This seal keeps spray and dust out of the gap between a robot's lid and the front of its body. The lid's skirt hangs in front of the body, and its inner face is 10.5 mm ahead of the flat front frame. The frame is 414 mm wide, and its top is 28 mm above the skirt's lower edge. The skirt's straight front part is about 402 mm wide inside, and at each end it turns back at 45 degrees. Beyond the frame's side edges foam tapes on the body take over; they start 1.4 mm outside those edges at the body, and nearly 3 mm outside them at the skirt. The lid is lifted off for repairs and must seal again afterwards. The gap varies by a millimetre or so, as both sides are sheet metal. Two seals are needed a year.

The gap varies and the lid comes off again, so the seal must be soft, spring back and take up no water: closed-cell foam, glued inside the skirt so that it leaves with the lid.

It is 15 mm deep when free and is squeezed to 10.5 mm, by 30 %. If the gap opens by 1 mm it is still pressed by more than 3 mm. The height is 20 mm, which fits within the 28 mm overlap of skirt and frame and gives the glue a broad face.

In plan it is a plain strip, 422 mm long at the back to cover the whole frame and 4 mm more at each end. Its two front corners are cut off by 10 mm at 45 degrees, to follow the skirt round towards the neighbouring seals. That outline is cut straight from 20 mm sheet.

A strip only as long as the frame is wide stops short of the neighbouring seals, by 1.4 mm at the body and nearly 3 mm at the skirt, and spray can come up through the hole at each end. The 4 mm more carry the foam past the start of the tapes, by 2.6 mm at the body and just over 1 mm at the skirt, so that it presses on them.

The model, in build123d:

```python
"""Front lid seal, between the lid's skirt and the front frame; its cut corners follow the skirt round.

The robot's front is at -x. The origin is in the robot's middle plane, 521.5 mm behind the skirt's inner face, and z = 0 is the seal's underside, 1 mm above the skirt's lower edge.
"""

from build123d import *

COVER_T = 1.5
TUB_HALF = 207
BODY_HALF = 370
LID_GAP = 2
LID_HALF = BODY_HALF + LID_GAP + COVER_T
LID_OUTLINE = [(-523, -202), (-351.5, -LID_HALF), (383, -LID_HALF), (526, -230.5)]
LID_SEAL_H = 20
FRONT_SEAL_W = 15
SEAL_OVERLAP = 4                                # past each side edge of the frame, to press on the neighbouring tapes


def outline(points, radius=0):
    """A flat face through points, its corners rounded."""
    if sum(a[0] * b[1] - a[1] * b[0] for a, b in zip(points, points[1:] + points[:1])) < 0:
        points = points[::-1]
    face = Face(Wire.make_polygon(points))
    return face.fillet_2d(radius, face.vertices()) if radius else face


def pad(face, thickness, plane=Plane.XY, mode=Mode.ADD):
    """Extrudes a face from a plane, along its normal."""
    extrude(plane * face, amount=thickness, dir=plane.z_dir, mode=mode)


x, y = LID_OUTLINE[0][0] + COVER_T, LID_OUTLINE[0][1] + 1
end = TUB_HALF + SEAL_OVERLAP
half = [(x, y), (x + y + end, -end), (x + FRONT_SEAL_W, -end)]
with BuildPart() as seal:
    pad(outline(half + [(u, -v) for u, v in half[::-1]]), LID_SEAL_H)

result = seal.part
```
